This side piece carries the right running gear of an underwater track robot. Datum: drive axle at mid-track; x forward, y up, z outward, mm.

- Wheel sleeves, bore 21.3, at (0, 0) and (-345.2, -27.6); flanges seat at z -23.5, retainers screw on at z 8.
- Track tooth tips run at radii 66.1 and 38.5; track 44 wide.
- Wheels start at z -21 and are hollow up to a web at z -1.5: from radius 16.2 to 53.9 in the drive wheel, to 35.9 in the idler. In the drive wheel the hub cap's hooks, at radius 47 to 51, reach in through the web to z -5.
- Gear journals, 15 diameter, at (-39.0, 18.2) and (34.8, -25.3), gears from z -20.7 outward. Behind the first, a 20.3 motor boss ends at z -45 and needs centring. Behind the second, a brush begins at z -31.
- Hollow roller, 70/64.8 diameter, at (-319.6, -29.1), ends at z -45.1; its 8 mm axle ends at z -45.
- Hull spigots, 8.7 diameter, to z -17: (-260.6, -40.1), (-260.6, -1.1), (-94.6, -40.1), (-94.6, 22.9), (-32.6, -19.1), (-4.6, 35.9).
- Side cover: 7.7 peg at (-77.8, -6.2); hooks 11.4 wide, 70 and 240 ahead of the idler on both runs, with barbs that catch at z 6.7.

Track pull is 60 N per wheel. 30,000 a year.

One piece has to hold every axis, because gears, wheels and roller must stay in line. At 30,000 a year it is injection moulded in ABS, which holds its size in water.

The base is a 3 mm plate. Both axles are hollow 21 mm stubs with a screw boss inside, so no section gets thick. Track pull bends each with 60 N x 23.5 mm = 1.4 N m. That is little stress, but a bare plate would tilt, so rings and spokes 2.4 mm thick and 15.5 mm high surround each axle. Drafted runners along both edges carry the track between the wheels, and hold the windows for the cover's hooks.

The first gear journal gets a bush 6.6 mm long, the second one of 9 mm. A tube behind the first slips 5.5 mm over the motor boss and centres it. Toward the roller the plate sweeps out in a hollow fillet 18 mm long, which ends in the axle socket and three ribs that guide the roller's end. Cups over the six spigots take the screws.

CAD program (CadQuery, mm):

```python
"""Right frame."""

import math
import cadquery as cq

SIDES = (-1, 1)  # right, left
Z = cq.Vector(0, 0, 1)
WALL = 3
PILOT = {2.9: 2.4, 3.5: 2.9, 4.2: 3.5}  # cored holes for thread-forming screws
CLEAR = {2.9: 3.3, 3.5: 4, 4.2: 4.8, 3: 3.4, 4: 4.5}
BOSS = {2.9: 6.4, 3.5: 7.6, 4.2: 9}
TRACK_W = 44
BAND = 3
PITCH, TRACK_TEETH, WHEEL_TEETH, IDLER_TEETH = 9.65, 109, 46, 28
TOOTH_H = 3
LUG_H = 3
WHEEL_R, IDLER_R = (n * PITCH / math.tau for n in (WHEEL_TEETH, IDLER_TEETH))  # at the middle of the band
RISE = WHEEL_R - IDLER_R
SLACK = TRACK_TEETH * PITCH - math.pi * (WHEEL_R + IDLER_R)
BASE = (SLACK + math.sqrt(SLACK**2 - 16 * RISE**2)) / 4  # between the axles, along the floor
SPAN, LEAN = math.hypot(BASE, RISE), math.degrees(math.atan2(RISE, BASE))
WHEEL_AT = (BASE / 2, WHEEL_R + BAND / 2 + LUG_H)
IDLER_AT = (-BASE / 2, IDLER_R + BAND / 2 + LUG_H)
AXLE_D = 21
AXLE_END = 8
FLANGE_D = 36
FRAME_IN, FRAME_OUT, RUNNER_TOP = -26.5, -23.5, 18
FAIRING = BAND / 2 + TOOTH_H + 0.5  # the frame lies so far inside the middle of the band
COVER_HOOKS, COVER_HOOK_W, COVER_CATCH = (70, 240), 12, 7  # along the runners from the idler
COVER_PEG = (78, 8)
FRAME_SCREWS, SPIGOT_END = ((-88, 35), (-88, 74), (78, 35), (78, 98), (140, 56), (168, 111)), -17
FRAME_RIB, CROSS_RIBS, WHEEL_GAP, CROWN_TOP = 2.4, (-145, -215), 2, -8
CROWNS = ((WHEEL_AT, 51, (20, 60, 97, 210, 250, 285)), (IDLER_AT, 34, range(0, 360, 45)))  # ribs inside each wheel: axle, outer radius, spokes
MODULE = 2
PINION_TEETH = 12
RING_TEETH = 55
MESH = MODULE * (RING_TEETH - PINION_TEETH) / 2
PINION_ANGLE, BRUSH_ANGLE = 155, -36
PINION_AT, BRUSH_AT = ((WHEEL_AT[0] + MESH * math.cos(math.radians(a)), WHEEL_AT[1] + MESH * math.sin(math.radians(a))) for a in (PINION_ANGLE, BRUSH_ANGLE))
JOURNAL_D = 15
BUSH_D = 21
BUSH_Z = (-30.4, -21.4)
SPOUT_D, SPOUT_END = 26, -50.5  # the tube that centres the motor boss on the first journal's bush
ROLLER_AT, ROLLER_R, ROLLER_AXLE_D = (-147, 46), 35, 8
FLARE_L = 18
FLARE_R = 38.5
FLARE_REACH = 56
FLARE_RISE = 3
FLARE = [(-0.1, 1), (0, 0.72), (0.14, 0.47), (0.31, 0.28), (0.52, 0.13), (0.75, 0.04), (1, 0)]  # how far along it, and how much of the foot is left
FLARE_END = FRAME_IN - FLARE_L
ROLLER_SOCKET = 10
ROLLER_BORE, ROLLER_GUIDES = 32.4, (3, 6)  # its ends run 0.3 clear of three ribs on each frame, so high, which keep them in line with the fillets
ROLLER_VENT = (-140.5, 68.5)
SEAL_D = 16
SEAL_BOSS = SEAL_D + 4.3


def slope(degrees):
    return math.tan(math.radians(degrees))


def polar(r, degrees, x=0):
    return x + r * math.cos(math.radians(degrees)), r * math.sin(math.radians(degrees))


def turn(degrees):
    return cq.Location((0, 0, 0), (0, 0, 1), degrees)


def group(shapes):
    """Several solids on one workplane, to add or cut together."""
    return cq.Workplane("XY").newObject(list(shapes)).solids()


def pin(d, at, length, axis=Z, draft=1):
    """A round boss or hole, d across at its root, that narrows along the axis."""
    at = cq.Vector(*at)
    if not draft:
        return cq.Solid.makeCylinder(d / 2, length, at, axis)
    return cq.Solid.makeCone(d / 2, d / 2 - length * slope(draft), length, at, axis)


def pilot(screw, at, depth, axis):
    """The cored hole for a thread-forming screw."""
    return pin(PILOT[screw], at, depth, axis, 0.55)


def pad(x, y, z, draft=1):
    """A rib, pad or pocket over the ranges x and y that narrows from z[0] to z[1]."""
    (x0, x1), (y0, y1), d = sorted(x), sorted(y), abs(z[1] - z[0]) * slope(draft)
    return (
        cq.Workplane("XY", origin=((x0 + x1) / 2, (y0 + y1) / 2, z[0]))
        .rect(x1 - x0, y1 - y0)
        .workplane(offset=z[1] - z[0])
        .rect(x1 - x0 - 2 * d, y1 - y0 - 2 * d)
        .loft(ruled=True)
        .val()
    )


def about(middle, half):
    return middle - half, middle + half


def wedge(z, idler_r, wheel_r):
    """The outline round both axles, with the drive wheel at the origin and the idler on -x."""
    a = 90 + math.degrees(math.asin((wheel_r - idler_r) / SPAN))
    big = [polar(wheel_r, t) for t in (-a, 0, a)]
    small = [polar(idler_r, t, -SPAN) for t in (a, 180, -a)]
    return (
        cq.Workplane("XY", origin=(0, 0, z))
        .moveTo(*big[0])
        .threePointArc(big[1], big[2])
        .lineTo(*small[0])
        .threePointArc(small[1], small[2])
        .close()
        .val()
    )


def loop(z, inside):
    return wedge(z, IDLER_R - inside, WHEEL_R - inside)


def runner(side):
    """Origin beside the idler on the frame's edge, x along that edge, y out of it on side 1."""
    return cq.Location((-SPAN, 0, 0)) * turn(side * LEAN) * cq.Location((0, side * (IDLER_R - FAIRING), 0))


def on_frame(at, z):
    return at[0] - WHEEL_AT[0], at[1] - WHEEL_AT[1], z


def hoop(at, r, top):
    """A round rib on the frame, with r as its inner radius."""
    return pin(2 * (r + FRAME_RIB), at, top - FRAME_OUT, Z, 0.6).cut(pin(2 * r, at, top - FRAME_OUT, Z, -0.6))


def flare_ring(z, share, d=0):
    """A section of the fillet between plate and roller, d inside it; share is 1 at its foot and 0 at the roller."""
    middle = cq.Vector(*on_frame(ROLLER_AT, z)) + cq.Vector(0, FLARE_RISE * share, 0)
    r, reach = (ROLLER_R + (foot - ROLLER_R) * share + (z - FLARE_END) * slope(1) - d for foot in (FLARE_R, FLARE_REACH))
    return cq.Wire.assembleEdges([
        cq.Edge.makeCircle(r, middle, Z, angle1=-90, angle2=90),
        cq.Edge.makeEllipse(reach, r, middle, Z, angle1=90, angle2=270),
    ])


def flare_hollow(wall):
    """Inside the fillet, which is cored from the track's side"""
    return cq.Solid.makeLoft([flare_ring(z, share, wall) for z, share in ((FRAME_OUT, 0.6), (FRAME_IN - 2, 0.42), (FRAME_IN - 8, 0.16), (FLARE_END + wall, 0.02))], True)


def make_right_frame():
    """The plate behind the right track: its fillet to the tail roller, axles, pinion bushes and the runners that the track slides on."""
    lean, axles, pinions = turn(LEAN), (WHEEL_AT, IDLER_AT), (PINION_AT, BRUSH_AT)
    rims = [(on_frame(at, FRAME_OUT), r - BAND / 2 + WHEEL_GAP) for at, r in zip(axles, (WHEEL_R, IDLER_R))]

    def hoop_x(z):
        return IDLER_AT[0] + math.sqrt((rims[1][1] + 1.5) ** 2 - (z - IDLER_AT[1]) ** 2)

    def stays(to, draft):
        return [
            pad((hoop_x(z), x - 6.5), about(0, FRAME_RIB / 2), (FRAME_OUT, to), draft).moved(cq.Location(on_frame((0, z), 0)))
            for x, z in FRAME_SCREWS[:2]
        ]

    # runners and cross ribs, which end in a wall round each wheel
    bridge = (
        group(hoop(at, r, RUNNER_TOP - 6) for at, r in rims)
        .intersect(cq.Solid.extrudeLinear(loop(FRAME_OUT, FAIRING + 1.5), [], Z * TRACK_W).moved(lean))
        .union(group(pad((0, BASE), (-s * 0.1, -s * 2.9), (FRAME_OUT, RUNNER_TOP), 0.6).moved(lean * runner(s)) for s in SIDES))
        .union(group(
            pad(about(x, FRAME_RIB / 2), about(0, WHEEL_R + x * RISE / SPAN - FAIRING - 1.2), (FRAME_OUT, -2), 0.6).moved(lean)
            for x in CROSS_RIBS
        ))
        .cut(group(pin(2 * r + 0.4, at, TRACK_W, Z, -0.6) for at, r in rims))
    )

    # crowns stiffen the plate round the axles
    crowns = cq.Workplane("XY")
    for at, r, spokes in CROWNS:
        centre, inner = on_frame(at, FRAME_OUT), FLANGE_D / 2 + 0.6
        crowns = crowns.union(group([hoop(centre, inner, CROWN_TOP), hoop(centre, r - FRAME_RIB, CROWN_TOP)]))
        crowns = crowns.union(group(
            pad((inner + 1, r - 1), about(0, FRAME_RIB / 2), (0, CROWN_TOP - FRAME_OUT), 0.6).moved(cq.Location(centre) * turn(a))
            for a in spokes
        ))
    crowns = crowns.cut(group(
        [pin(MODULE * (PINION_TEETH + 4), on_frame(at, FRAME_OUT), 20, Z, -0.6) for at in pinions]
        + [pin(11, on_frame(at, FRAME_OUT), 20, Z, -0.6) for at in FRAME_SCREWS]
    ))

    # pockets: the idler's axle and ribs reach down into the fillet
    (centre, rim_r), (_, crown_r, spokes), deep = rims[1], CROWNS[1], FRAME_OUT - FLARE_END
    pockets = (
        cq.Workplane(obj=flare_hollow(WALL))
        .cut(group(
            pin(2 * (r + FRAME_RIB), centre, deep, -Z, -0.6).cut(pin(2 * r, centre, deep, -Z, 0.6))
            for r in (FLANGE_D / 2 + 0.6, crown_r - FRAME_RIB, rim_r)
        ))
        .cut(group(
            pad((0, crown_r - 1), about(0, FRAME_RIB / 2), (0, -deep), -0.6).moved(cq.Location(centre) * turn(a))
            for a in spokes
        ))
        .cut(group([pin(AXLE_D, centre, deep, -Z, -0.55), *stays(FLARE_END, -0.6)]))
    )

    plate = cq.Solid.makeLoft([loop(FRAME_IN, FAIRING + 3), loop(FRAME_OUT - 1, FAIRING), loop(FRAME_OUT, FAIRING)], True)
    frame = (
        cq.Workplane(obj=plate.moved(lean))
        .union(cq.Solid.makeLoft([flare_ring(FRAME_IN - FLARE_L * along, share) for along, share in FLARE]))
        .cut(group(pocket for pocket in pockets.solids().vals() if pocket.Volume() > 50))  # smaller ones would need slivers of steel
        .union(group([bridge.val(), crowns.val()]))
    )

    # windows for the side cover's hooks and the socket for its peg
    frame = frame.cut(group(
        pad(about(x, COVER_HOOK_W / 2 + 0.5), (s, -s * 4), (COVER_CATCH - 5, COVER_CATCH), 0).moved(lean * runner(s))
        for s in SIDES for x in COVER_HOOKS
    ))
    peg, d = lean * cq.Location((-COVER_PEG[0], 0, RUNNER_TOP - 1)), COVER_PEG[1]
    frame = frame.union(pin(d + 3.6, (0, 0, 0), RUNNER_TOP - 1 - FRAME_OUT, -Z, -0.6).moved(peg))
    frame = frame.cut(group([
        pin(d, (0, 0, 0), RUNNER_TOP - FRAME_IN, -Z, 0.55).moved(peg),
        pin(d + 1.4, (0, 0, 0), 0.8, -Z, 45).moved(peg),
    ]))

    # hollow axles with a screw boss inside
    frame = frame.union(group(pin(AXLE_D, on_frame(at, FRAME_OUT), AXLE_END - FRAME_OUT, Z, 0.55) for at in axles))
    bores = [pin(AXLE_D - 5, on_frame(at, z), AXLE_END - WALL - z, Z, 0.55) for at, z in zip(axles, (FRAME_IN, FLARE_END))]
    roller_room = pin(2 * ROLLER_R - 4, on_frame(ROLLER_AT, FLARE_END), AXLE_END - FLARE_END, Z, 0.55)
    frame = (
        frame.cut(group([bores[0], bores[1].intersect(roller_room)]))
        .union(group(pin(BOSS[4.2], on_frame(at, AXLE_END), 16, -Z) for at in axles))
        .cut(group(pilot(4.2, on_frame(at, AXLE_END), 14.5, -Z) for at in axles))
    )

    # bushes for both pinions, the tube that slips over the motor's seal boss, and the socket for the roller axle
    frame = frame.union(group(
        pin(BUSH_D, on_frame(at, FRAME_OUT), abs(z - FRAME_OUT), Z if z > FRAME_OUT else -Z)
        for at in pinions for z in BUSH_Z
    ))
    mouth = on_frame(PINION_AT, SPOUT_END)
    frame = (
        frame.union(pin(SPOUT_D, on_frame(PINION_AT, FRAME_IN), FRAME_IN - SPOUT_END, -Z, 0.6))
        .cut(group([pin(SEAL_BOSS + 0.05, mouth, FRAME_IN - 1.5 - SPOUT_END, Z, 0.55), pin(SEAL_BOSS + 2, mouth, 1.2, Z, 45)]))
        .cut(group(
            pin(JOURNAL_D + more, on_frame(at, BUSH_Z[1]), depth, -Z, draft)
            for at in pinions for more, depth, draft in ((0.45, 12, 0.55), (1.4, 0.7, 45))
        ))
    )
    socket = on_frame(ROLLER_AT, FLARE_END)
    guide = pad((5.5, ROLLER_BORE - 0.3), about(0, FRAME_RIB / 2), (0, -ROLLER_GUIDES[1]), 2)
    frame = (
        frame.union(pin(14, socket, ROLLER_SOCKET, -Z))
        .union(group(guide.moved(cq.Location(socket) * turn(k * 360 / ROLLER_GUIDES[0])) for k in range(ROLLER_GUIDES[0])))
        .cut(group([
            pin(ROLLER_AXLE_D + 0.2, socket, ROLLER_SOCKET, -Z, -0.55),
            pin(ROLLER_AXLE_D + 1.4, on_frame(ROLLER_AT, FLARE_END - ROLLER_SOCKET), 0.8, Z, 45),
        ]))
    )

    # two ribs lead the idler's pull to the screws, and a hole floods the roller
    frame = frame.union(group(stays(CROWN_TOP, 0.6)))
    frame = frame.cut(pin(6, on_frame(ROLLER_VENT, FLARE_END + WALL), WALL, -Z, -1))

    # cups over the hull's spigots
    frame = frame.union(group(pin(15, on_frame(at, FRAME_OUT), SPIGOT_END + WALL - FRAME_OUT) for at in FRAME_SCREWS))
    return frame.cut(group(
        hole
        for at in FRAME_SCREWS
        for hole in (
            pin(BOSS[4.2] + 0.2, on_frame(at, FRAME_IN), SPIGOT_END - FRAME_IN),
            pin(BOSS[4.2] + 1.6, on_frame(at, FRAME_IN), 1, Z, 45),
            pin(CLEAR[4.2], on_frame(at, SPIGOT_END), WALL, Z, 0),
        )
    ))


result = make_right_frame()
```
